Two doors close the side of an electrical cabinet that stands beside an oil-filled machine. Along each upright jamb a rubber strip must seal against the door, and this part gives the strip its seat.

Datum: the cabinet's outer side face, the inside of its end wall, and its floor.
- The strip is 8 mm wide and 14 mm deep, is bonded on, and is to be squeezed by 2 mm.
- The closed door's rim ends 23.1 mm behind the side face. It meets the strip 31.6 to 33.5 mm from the end wall.
- The strip lies 28.1 to 36.1 mm from the end wall. Nothing may narrow the opening further.
- Sill and lintel bars reach 25 mm behind the side face. The lintel's top is at 1492 mm.
- The only load is the squeezed strip.
- The same part must fit the front and the rear jamb: 100 a year.

The strip's seat has to lie 23.1 + 14 - 2 = 35.1 mm behind the side face. An angle of 1.9 mm DC01, laser-cut and bent once, puts it there.

The wide leg is 36.1 mm and faces the door. It carries the strip's full 8 mm and ends level with it, so the opening loses nothing more. The other leg, 16 mm, lies flat on the end wall and is welded to it.

At 35.1 mm the seat is 10 mm behind the sill and lintel bars. The angle can therefore run past both without notches, from the floor to just above the lintel, 1496 mm in all. The strip has an unbroken seat up the whole jamb.

Both ends are cut square and alike. Turned end for end, the piece fits the opposite jamb, so one drawing serves both. It is powder-coated with the cabinet.

CAD program (build123d, mm):

```python
"""Jamb stop, as it stands at the rear jamb. The cabinet's side face is at x = -800, the inside of its end wall at y = 658.1, its floor at z = -747.9."""

from build123d import *

SKIN = 1.9  # covers, 14 gauge
PLATE = 3.04  # the cabinet's floor, 11 gauge
HALF = 800
DEPTH = 2220
PLINTH_Z = (5, 85)
SILL = PLINTH_Z[1]
CABINET_Y = (900, DEPTH)
JAMB = 30
CABINET_FLOOR = SILL + PLATE
OPENING = (CABINET_Y[0] + JAMB, CABINET_Y[1] - JAMB)
BAR_W = 25
LINTEL_Z = (1560, 1580)
DOOR_SEAL, DOOR_SQUEEZE, STOP_LEG = (8, 14), 2, 16  # the seal's width and depth; leg of the angles behind it
STOP_X = -HALF + BAR_W - SKIN + DOOR_SEAL[1] - DOOR_SQUEEZE
X, Y, Z = Vector(1, 0, 0), Vector(0, 1, 0), Vector(0, 0, 1)


def about(half, middle=0):
    return middle - half, middle + half


def extent(span):
    return span[1] - span[0]


def inset(span, by):
    return span[0] + by, span[1] - by


def across(axis, at):
    """The sketch plane square to an axis; it is drawn on in (y, z), (x, z) or (x, y)."""
    return Plane.YZ.offset(at) if axis == X else Plane.XZ.offset(-at) if axis == Y else Plane.XY.offset(at)


def outline(plane, corners):
    with BuildSketch(plane) as sketch:
        Polygon(*[c[:2] for c in corners], align=None)
        for u, v, r in (c for c in corners if len(c) > 2 and c[2]):
            fillet(sketch.vertices().sort_by_distance((u, v, 0))[0], r)
    return sketch.sketch


def prism(axis, corners, span, mode=Mode.ADD):
    """An outline of corners (u, v) or (u, v, radius), extruded along an axis."""
    extrude(outline(across(axis, min(span)), corners), abs(extent(span)), dir=axis, mode=mode)


def folded(axis, line, span, t=SKIN, r=0):
    """Sheet bent along an axis. The line follows the face that is outside at the first bend; the inner radius is r, or the thickness in whole mm."""
    points, r = [Vector(*c) for c in line], r or round(t)
    ways = [(b - a).normalized() for a, b in zip(points, points[1:])]
    turns = [1 if a.cross(b).Z > 0 else -1 for a, b in zip(ways, ways[1:])]
    normals = [Z.cross(w) * turns[0] for w in ways]
    shifts = [normals[0], *[(a + b) / (1 + a.dot(b)) for a, b in zip(normals, normals[1:])], normals[-1]]
    radii = [(0, 0), *[(r + t, r) if turn == turns[0] else (r, r + t) for turn in turns], (0, 0)]
    near = [(p.X, p.Y, rr[0]) for p, rr in zip(points, radii)]
    far = [(p.X + s.X * t, p.Y + s.Y * t, rr[1]) for p, s, rr in zip(points, shifts, radii)]
    prism(axis, near + far[::-1], span)


STOP_Y = inset(OPENING, DOOR_SEAL[0])
STOP_Z = (CABINET_FLOOR, LINTEL_Z[1] + 2 * SKIN)

wall = extent(CABINET_Y) / 2 - SKIN
with BuildPart() as p:
    folded(Z, [(STOP_X + STOP_LEG, wall), (STOP_X, wall), (STOP_X, extent(STOP_Y) / 2)], about(extent(STOP_Z) / 2))

result = p.part
```
